- Carries one plastic tote, 580 by 300 and up to 50 kg, on a mobile robot. The tote slides on and off over the front.
- Datum: the middle of the stored tote's front lower edge; y runs to the rear.
- Two bearers, 36 wide, support it from y −19 to 387. Their M4 points are at x ±152, y 21 and 361. A cross rail supports it at y 399 to 429.
- Two side guides are screwed on from below, M4, at x ±182, y 31, 201 and 371.
- Stops at 1.5 m/s² must not send the tote off the front.
- A lifting carriage passes at y −49. Chain troughs stand at x ±266.
- Handling arms run beside the tote from 35 above its base.
- 600 a year.

The shelf is a large flat part with low edges, so it is folded from 2 mm aluminium 5052-H32, which keeps weight down high on the robot. It is 434 wide and 630 long, and ends 20 short of the carriage.

The front edge must hold the tote yet let it pass. A ridge 5 high starts 3 ahead of the stored tote. Its rear face rises at 25 degrees, and a 20 degree ramp leads down to the front edge. Riding over it tilts a 580 long tote by only half a degree.

The sides and rear are turned up 12, which stiffens the sheet and stays well below the arms. Each fold stops short of the corner, so none needs welding.

The bearers' four holes are 4 across, for flush pressed-in studs. No screw head is then left in the tote's way.

The model, in CadQuery:

```python
"""Shelf. Here y runs to the front, and z = 0 is the sheet's underside; the stored tote's front lower edge lies at y = -169, z = 2."""

import math
import cadquery as cq

SIDES = (-1, 1)
CLEAR = {3: 3.4, 4: 4.5, 5: 5.5, 6: 6.6, 8: 9, 10: 11}  # ISO 273 clearance holes
BEARER_X = 152
SHELF_HALF, SHELF_BACK, SHELF_FRONT, SHELF_LIP, SHELF = 217, -770, -140, 12, 2
SHELF_STUDS = (-530, -190)
RIDGE_Y, RIDGE_HIGH, RIDGE_ANGLE, RAMP_ANGLE = -166, 5, 25, 20  # the ridge keeps a tote on its shelf in a stop, and its ramp leads one on
SHELF_GUIDE_SCREWS = (182, (-540, -370, -200))


def beside(points, distance):
    """The line that runs a distance to the left of these points."""
    ways = [(cq.Vector(*b) - cq.Vector(*a)).normalized() for a, b in zip(points, points[1:])]
    lefts = [cq.Vector(-w.y, w.x) for w in ways]
    shifts = [(a + b) * (distance / (1 + a.dot(b))) for a, b in zip(lefts[:1] + lefts, lefts + lefts[-1:])]
    return [(p[0] + s.x, p[1] + s.y) for p, s in zip(points, shifts)]


def block(width, back, front, bottom):
    """A block across the shelf, from its bottom up to the lips' top."""
    return cq.Workplane(origin=(0, back, bottom)).box(width, front - back, SHELF_LIP - bottom, centered=(True, False, False))


corner, crest = 2 * SHELF + 1, RIDGE_Y + RIDGE_HIGH / math.tan(math.radians(RIDGE_ANGLE))
front = [(RIDGE_Y - 10, SHELF), (RIDGE_Y, SHELF), (crest, SHELF + RIDGE_HIGH), (SHELF_FRONT, SHELF + RIDGE_HIGH - (SHELF_FRONT - crest) * math.tan(math.radians(RAMP_ANGLE)))]
under = beside(front, -SHELF)

# sheet with its side lips
tray_back, tray_front = SHELF_BACK + corner, RIDGE_Y - corner
tray = (
    block(2 * SHELF_HALF, tray_back, tray_front, 0)
    .edges("|Y and <Z").fillet(2 * SHELF)
    .cut(block(2 * (SHELF_HALF - SHELF), tray_back, tray_front, SHELF).edges("|Y and <Z").fillet(SHELF))
)

# back lip
width = 2 * (SHELF_HALF - corner)
back_lip = (
    block(width, SHELF_BACK, SHELF_BACK + 10, 0)
    .edges("|X and <Y and <Z").fillet(2 * SHELF)
    .cut(block(width, SHELF_BACK + SHELF, SHELF_BACK + 10, SHELF).edges("|X and <Y and <Z").fillet(SHELF))
)

# ridge and ramp
ridge = cq.Workplane("YZ").polyline(front + under[::-1]).close().extrude(SHELF_HALF - corner, both=True)
for (y, z), radius in ((front[1], SHELF), (under[1], 2 * SHELF), (front[2], 2 * SHELF), (under[2], SHELF)):
    ridge = ridge.edges(cq.selectors.NearestToPointSelector((0, y, z))).fillet(radius)

result = (
    tray.union(back_lip)
    .union(ridge)
    .copyWorkplane(cq.Workplane("XY", origin=(0, 0, SHELF)))
    .pushPoints([(s * BEARER_X, y) for s in SIDES for y in SHELF_STUDS])
    .hole(4, SHELF)  # for flush M4 studs
    .copyWorkplane(cq.Workplane("XY", origin=(0, 0, SHELF)))
    .pushPoints([(s * SHELF_GUIDE_SCREWS[0], y) for s in SIDES for y in SHELF_GUIDE_SCREWS[1]])
    .hole(CLEAR[4], SHELF)
)
```
